Sheet for the stator pack of an eight-pole servo motor, 18 N·m, 3,000 rpm, cooled only by still air. All positions are from the shaft's axis.

The rotor is 99.6 mm across; run-out and fits can use up 0.2 mm of the gap, and 0.5 must remain. Twelve coils each go round their own tooth: 136 turns of 0.71 mm wire, laid by a 1.8 mm needle, over slot liners 0.25 thick. Four M6 screws run through the pack at (34, 69.5) and its quarter turns. The heads of the motor's mounting screws pass 74.5 mm from the axis at 45°. The pack must stay inside a 155 mm square, and its sheets have to be joined at the outside. About 2.5 million sheets a year.

Eight poles at 3,000 rpm mean 200 Hz, so thin low-loss sheet pays: M270-35A, 0.35 mm. At millions a year a progressive die is the only sensible tool, and the disc from the 101 mm bore is wide enough for a rotor sheet.

That bore leaves 0.7 mm of gap. The teeth are 13 mm wide and the slot floors lie 66 mm out, square to each tooth, so that the coils lie flat. Slot mouths of 3.5 mm let the needle through.

The outline is a 154 mm square with its corners cut back to 73.7 mm for the screw heads. Each tooth's flux splits two ways, so the yoke needs about 6.5 mm. Beside a 6.6 mm screw hole 6.6 mm remains, with 4.2 mm more outside it. A groove 1.6 wide and 1 deep in the left and right sides takes the weld below the surface.

CAD program (CadQuery, mm):

```python
"""Stator lamination."""

from math import cos, hypot, radians, sin, tan
import cadquery as cq

HALF = 77.5
SHOULDER_X, FLANK_LEAN, SHOULDER_R, VALLEY_R = 39.5, 26, 9, 12
STACK_INSET = 0.5
TIE_XY = (34, 69.5)
CLEARANCE = {4: 4.5, 5: 5.5, 6: 6.6}
SHEET = 0.35
WELD_GROOVE_W, WELD_GROOVE_DEPTH = 1.6, 1
BORE, SLOTS, TOOTH_W = 101, 12, 13
SLOT_IN, YOKE_AT, SLOT_MOUTH, SLOT_R, RIDGE_R = 52.5, 66, 3.5, 0.6, 2  # the slot's floor is square to each tooth
HALF_PITCH = 180 / SLOTS


def polar(r, angle):
    return r * cos(radians(angle)), r * sin(radians(angle))


def turned(points, angle):
    """The points turned about the axis; a corner keeps its radius."""
    c, s = polar(1, angle)
    return [(x * c - y * s, x * s + y * c, *rest) for x, y, *rest in points]


def pinwheel(*points):
    return [p for k in range(4) for p in turned(points, 90 * k)]


def rounded(corners):
    """A sheet-thick plate through corners (x, y) or (x, y, radius)."""
    plate = cq.Workplane("XY").polyline([c[:2] for c in corners]).close().extrude(SHEET)
    for radius in sorted({c[2] for c in corners if len(c) > 2}):
        spots = [c[:2] for c in corners if c[2:] == (radius,)]
        plate = (
            plate.edges("|Z")
            .filter(lambda e: any(hypot(e.Center().x - x, e.Center().y - y) < 1e-4 for x, y in spots))
            .fillet(radius)
        )
    return plate


def lean(length, angle):
    return abs(length) * tan(radians(angle))


def shoulder_x(inset):
    return SHOULDER_X - inset * tan(radians(45 - FLANK_LEAN / 2))


def flank_x(y, inset):
    return shoulder_x(inset) + lean(HALF - inset - y, FLANK_LEAN)


def body_corners(inset=0):
    half, x = HALF - inset, shoulder_x(inset)
    valley = flank_x(0, inset) / (1 + lean(1, FLANK_LEAN))
    return pinwheel((half, x, SHOULDER_R - inset), (valley, valley, VALLEY_R + inset), (x, half, SHOULDER_R - inset))


def stack_corners():
    """The stack's outline, with a groove for the weld in its left and right sides."""
    half, w = HALF - STACK_INSET, WELD_GROOVE_W / 2
    groove = [(half, -w), (half - WELD_GROOVE_DEPTH, -w, 0.5), (half - WELD_GROOVE_DEPTH, w, 0.5), (half, w)]
    side = groove + body_corners(STACK_INSET)[:6]
    return side + turned(side, 180)


def slot_half_width(x, inset=0):
    return lean(x, HALF_PITCH) - (TOOTH_W / 2 + inset) / cos(radians(HALF_PITCH))


def slot_wall(inset=0):
    """From under one tooth tip, along its flank, over the ridged floor and back under the other."""
    corner = turned([(YOKE_AT - inset, -TOOTH_W / 2 - inset, SLOT_R - inset)], HALF_PITCH)
    side = [(SLOT_IN + inset, slot_half_width(SLOT_IN + inset, inset), SLOT_R - inset), *corner]
    return [*side, ((YOKE_AT - inset) / cos(radians(HALF_PITCH)), 0, RIDGE_R - inset), *[(x, -y, r) for x, y, r in side[::-1]]]


def slot_corners():
    """One slot along x, with its mouth running into the bore."""
    mouth = [(BORE / 2 - 1, SLOT_MOUTH / 2), (SLOT_IN, SLOT_MOUTH / 2)]
    return [*mouth, *slot_wall(), *[(x, -y) for x, y in mouth[::-1]]][::-1]


sheet = (
    rounded(stack_corners())
    .faces(">Z")
    .workplane(origin=(0, 0, 0))
    .hole(BORE)
    .pushPoints(pinwheel(TIE_XY))
    .hole(CLEARANCE[6])
)

slot = rounded(slot_corners())
for k in range(SLOTS):
    sheet = sheet.cut(slot.rotate((0, 0, 0), (0, 0, 1), 360 / SLOTS * k))

result = sheet
```
